- The fixed front strip of a printer cabinet, right of its doors. It carries the controls and the right door's hinges.
- Datum: x from the door seam's middle line, z from the post's lower end. Door and side panel are 1284 mm high.
- The seam is 4 mm wide. The side panel's inner face is at x = 213.5.
- Frame: front face 22 mm behind the post's face, with a jamb from x = -20 to 20 and a corner upright whose outer side is at x = 212.
- Hinge screws M5 at x = 16, z = 134.5, 168.5, 1237 and 1271. The door weighs about 15 kg, with its centre 320 mm from the hinges.
- Snap-in screen: cut-out 138 x 94 at (107.5, 1120.5). Rocker switch: 44 x 23 at (160, 958.5). Emergency stop: 22.3 hole at (67, 958.5).
- Visible face, indoors; 150 a year.

One folded sheet can be face, hinge carrier and control panel. I take 1.5 mm DC01, laser-cut with all openings, then bent twice into a channel and powder-coated after welding.

The edge beside the door stops 2 mm short of the seam's middle. Its flange is 22 mm deep, so it lands on the frame and backs the face close to the hinges. The outer flange is 45 mm deep: it passes the upright's front and laps its side by 23 mm, where it can be welded out of sight under the side panel.

The door pulls the upper hinge outward with only 15 x 9.81 x 320 / 1102 = 43 N. Still, 1.5 mm is too thin for an M5 thread, so the hinge holes are 5.5 mm clearance holes for threads behind the sheet.

The control openings follow the bought units exactly, as these clip or clamp into the sheet.

CAD program (FreeCAD, mm):

```python
"""Control post."""

import FreeCAD as App
import Part
from FreeCAD import Vector

WIDTH = 1600
DEPTH = 1400
SIDE, BACK = WIDTH / 2, DEPTH / 2
T = 1.5
SEAM = 4
LEFT_POST, RIGHT_POST = 95, 215
POST_LAP = 45
BOSS_L = 15
CLEAR = {3: 3.4, 4: 4.5, 5: 5.5, 6: 6.6}  # clearance holes, ISO 273 medium
CASTOR_H = 77
CASTOR_PAD = (80, 30, 15)
FRAME_Y = 678
FRAME_TOP = 1358
BASE_Z = CASTOR_H + CASTOR_PAD[2]
SKIN_Z0, SKIN_Z1 = BASE_Z - BOSS_L - T, FRAME_TOP + T
SKIN_H = SKIN_Z1 - SKIN_Z0
DOOR_SEAMS = (-SIDE + LEFT_POST, SIDE - RIGHT_POST)
HINGE = 60
HINGE_HOLES = (32, 34)
HINGE_ZS = (227, SKIN_Z1 - HINGE / 2)
SCREEN_AT = (SIDE - RIGHT_POST / 2, 1196)
SCREEN_CUTOUT = (138, 94)
STOP_AT = (652, 1034)
STOP_HOLE = 22.3
ROCKER_AT = (745, 1034)
ROCKER_CUTOUT = (44, 23)
YP = Vector(0, 1, 0)


def span(length, middle=0):
    return middle - length / 2, middle + length / 2


def block(xs, ys, zs):
    return Part.makeBox(xs[1] - xs[0], ys[1] - ys[0], zs[1] - zs[0], Vector(xs[0], ys[0], zs[0]))


def drill(shape, d, depth, points, way):
    return shape.cut([Part.makeCylinder(d / 2, depth, Vector(*p), way) for p in points])


def post(width):
    """A front post with its face on y = 0 and its door seam at x = 0."""
    x0, x1 = SEAM / 2, width - T
    y0, y1 = BACK - FRAME_Y, POST_LAP
    corners = [(x0, y0), (x0, 0), (x1, 0), (x1, y1), (x1 - T, y1), (x1 - T, T), (x0 + T, T), (x0 + T, y0)]
    profile = Part.makePolygon([Vector(x, y, 0) for x, y in corners + corners[:1]])
    sheet = Part.Face(profile).extrude(Vector(0, 0, SKIN_H))
    # square bends, rounded outside and inside
    for y, r in ((0, 2 * T), (T, T)):
        bends = [e for e in sheet.Edges if e.Length > SKIN_H - 1 and abs(e.CenterOfMass.y - y) < 0.01]
        sheet = sheet.makeFillet(r, bends)
    holes = [(HINGE_HOLES[0] / 2, 0, z - SKIN_Z0) for mid in HINGE_ZS for z in span(HINGE_HOLES[1], mid)]
    return drill(sheet, CLEAR[5], T, holes, YP)


p = post(RIGHT_POST)
for (x, z), (w, h) in ((SCREEN_AT, SCREEN_CUTOUT), (ROCKER_AT, ROCKER_CUTOUT)):
    p = p.cut(block(span(w, x - DOOR_SEAMS[1]), (0, T), span(h, z - SKIN_Z0)))
p = drill(p, STOP_HOLE, T, [(STOP_AT[0] - DOOR_SEAMS[1], 0, STOP_AT[1] - SKIN_Z0)], YP)

result = p
Part.show(result)
```
